- Closes the rear end of a patrol robot's steel tub and carries what is mounted there. 50 a year.
- Datum: centre plane (x, left positive) and ground (z), in mm.
- Tub: 280 between its walls, floor at z 57, inside bend radius 3. Two top flanges, z 225 to 228, end at x ±118. A lid's foam seal presses on the tub's top at z 228.
- Two 60 mm fans outside at (±62, 185), each needing a 56 mm air opening. Their M4 screws come from outside at (37, 210), (87, 160), (-87, 210) and (-37, 160); no hand reaches behind them later.
- Cable grommets for 30 mm holes at (0, 150) and (0, 200).
- Contactor inside at (-50, 110), fuse holder outside at (100, 128); each has two M4 threads, 44 apart, level.
- A tail apron joins the outer face at z 74. Lifting puts 310 N on it, 90 mm behind the plate.
- Outdoor use, splashes.

The plate must close the tub, hold its walls apart and take 310 N x 0.09 m = 28 N m from the apron. I cut it by laser from 3 mm S235, like the tub, so that both weld together and are coated as one.

The outline is 280 wide and rises to z 225 under the flanges. Between them a tongue 235.6 wide goes on to z 228, flush with their tops, so the lid's seal finds one level face. All four outer corners have a 3.5 mm radius and clear the tub's 3 mm bends.

The apron meets the plate only 17 mm above the floor, so the floor's weld backs it up there.

The four fan screws can't be countered from inside later. Their holes are 6 mm, to take the collars of M4 weld nuts. Contactor and fuse holder have threads of their own and get plain 4.5 mm holes. The two grommet holes keep 20 mm of steel between them.

The part in build123d (millimetres):

```python
"""Rear plate."""

from build123d import *

PLATE_T = 3
TUB_X = 143
FLOOR_Z = 54
TUB_TOP = 228
END_Y = (-260, 265)
WALL_X = TUB_X - PLATE_T
FLOOR_TOP = FLOOR_Z + PLATE_T
TUB_LIP_X = 118
CLEAR = {3: 3.4, 4: 4.5, 5: 5.5, 6: 6.6, 8: 9}  # ISO 273 medium
WELD_HOLE = {4: 6, 5: 7, 6: 8}
FAN_X = 62
FAN_Z = 185
FAN_HOLES = 50
CONTACTOR_AT = (-50, 110)
FUSE_AT = (100, 128)
BOX_HOLES = 44
GROMMET_D = 30
TAIL_GROMMETS = {"Tail": (0, 150), "Upper tail": (0, 200)}


def both_sides(x, *rest):
    return [(x, *rest), (-x, *rest)]


FAN_SCREWS = [(s * FAN_X - k * FAN_HOLES / 2, FAN_Z + k * FAN_HOLES / 2) for s in (1, -1) for k in (1, -1)]


def pair_of(x, z):
    return [(x - BOX_HOLES / 2, z), (x + BOX_HOLES / 2, z)]


def circles(d, points, mode=Mode.SUBTRACT):
    """Round holes in the sketch at hand."""
    for point in points:
        add(Face(Wire.make_circle(d / 2, Plane((*point, 0)))), mode=mode)


end = 1
holes = [(GROMMET_D, TAIL_GROMMETS.values()), (56, both_sides(FAN_X, FAN_Z)), (WELD_HOLE[4], FAN_SCREWS), (CLEAR[4], pair_of(*CONTACTOR_AT) + pair_of(*FUSE_AT))]

with BuildPart() as plate:
    with BuildSketch(Plane.XZ.offset(-END_Y[end] - (0 if end else PLATE_T))):
        with Locations((0, FLOOR_TOP)):
            RectangleRounded(2 * WALL_X, TUB_TOP - PLATE_T - FLOOR_TOP, PLATE_T + 0.5, align=(Align.CENTER, Align.MIN))
            Rectangle(2 * TUB_LIP_X - 0.4, TUB_TOP - FLOOR_TOP, align=(Align.CENTER, Align.MIN))  # flush between the flanges
        for d, points in holes:
            circles(d, points)
    extrude(amount=PLATE_T)

result = plate.part
```
